- Two half rings draw the toothed lips of two robot links together. This is the half that takes the screw heads.
- Datum: the seam is z 0, on the joint axis; the halves part along a plane through that axis.
- Each lip has a ridge 94 mm across, its crest 2.3 to 3.3 mm from the seam. Behind it a 30° flank falls to a 90 mm neck. In front, toward the seam, the lip falls at 45° to 90.4 mm. Shoulders stand at z ±6.5.
- The other half starts 2 mm beyond the parting plane and has two M5 threads, 51 mm either side of the axis. The screws are M5 x 20 with 8.5 mm heads, tightened to 4 N m.
- A rubber ring seats round the outside at 113 mm.
- The joint bends and twists with up to 150 N m each, so the lips must be pressed together with at least 13 kN.
- 25,000 a year.

Only wedging can turn two tangential screws into an axial pull, so the groove matches the lips' 30° flanks and touches nothing else. The screws pull about 4 kN each. With friction of 0.15 that gives about 16 kN across the seam, against the 13 kN asked.

I turn a full ring in 6061-T6 and slit it, so both halves have the same groove. It is 12.4 mm wide, which leaves 0.3 mm to each shoulder. The half stops 2 mm short of the parting plane, so a 4 mm gap is left for tightening.

The 5.5 mm screw holes pass close to the groove. A bead left in the groove's middle, between the two ridges, raises the thinnest wall there from about 0.9 to 1.6 mm. The heads sit on flats 7 mm from the parting plane. These are slots open to the outside, because a round counterbore would leave a sliver at the rim. With sharp corners in the groove beside the bead, their inner ends would cut into it by 0.04 mm, just above the flats, and leave feather edges at four places, two to a slot. A 0.9 mm chamfer fills each of these corners. It keeps a wall of 0.3 mm to the slots, and stands 0.25 mm clear of the lips' ridges. The other half comes from the same ring, so I ask its designer to draw the same chamfers.

The model, in CadQuery:

```python
"""Plain clamp half."""

import math
import cadquery as cq

LIP_NECK = 45
LIP_RELIEF = 45.2
LIP_TIP = 47
RIDGE = (2.3, 3.3)
FLANK = 30
CLAMP_R, CLAMP_W, CLAMP_GAP, CLAMP_SCREW_R, CLAMP_SEAT, CLAMP_SLOT = 56.5, 12.4, 4, 51, 7, 9
METRIC = {2: (0.4, 2.4, 3.8, 1.5), 2.5: (0.45, 2.9, 4.5, 2), 3: (0.5, 3.4, 5.5, 2.5), 4: (0.7, 4.5, 7, 3), 5: (0.8, 5.5, 8.5, 4), 6: (1, 6.6, 10, 5)}


def tan(angle):
    return math.tan(math.radians(angle))


def clamp_profile():
    """Only the 30 degree flanks touch the lips; the bead between them gives the screws their wall."""
    jaw, root, bead, back = LIP_NECK + 0.6, LIP_TIP + 0.4, LIP_RELIEF + 0.8, RIDGE[0] - 0.6
    leg = 0.9 * math.sqrt(0.5)
    half = [(CLAMP_R, CLAMP_W / 2 - 1), (CLAMP_R - 1, CLAMP_W / 2), (jaw, CLAMP_W / 2),
            (jaw, RIDGE[1] + (LIP_TIP - jaw) * tan(FLANK)), (root, RIDGE[1] + (LIP_TIP - root) * tan(FLANK)),
            (root, back + 0.9), (root - leg, back - leg),  # the chamfer keeps a wall to the seats' inner ends
            (bead, back - root + bead)]
    return half + [(r, -z) for r, z in half[::-1]]


half = (
    cq.Workplane("XZ")
    .polyline(clamp_profile())
    .close()
    .revolve(360, (0, 0), (0, 1))
    .intersect(
        cq.Workplane("XY", origin=(0, CLAMP_GAP / 2, 0))
        .box(3 * CLAMP_R, 2 * CLAMP_R, 2 * CLAMP_W, centered=(True, False, True))
    )
)

# open seats in place of counterbores with a thin wall
seat_plane = cq.Workplane("XZ", origin=(0, CLAMP_SEAT, 0))
seats = (
    seat_plane
    .pushPoints([(-CLAMP_SCREW_R - 5, 0), (CLAMP_SCREW_R + 5, 0)])
    .slot2D(10 + CLAMP_SLOT, CLAMP_SLOT)
    .extrude(-30)
)
screw_holes = (
    cq.Workplane("XZ", origin=(0, CLAMP_SEAT, 0))
    .pushPoints([(-CLAMP_SCREW_R, 0), (CLAMP_SCREW_R, 0)])
    .circle(METRIC[5][1] / 2)
    .extrude(CLAMP_SEAT)
)

result = half.cut(seats).cut(screw_holes)
```
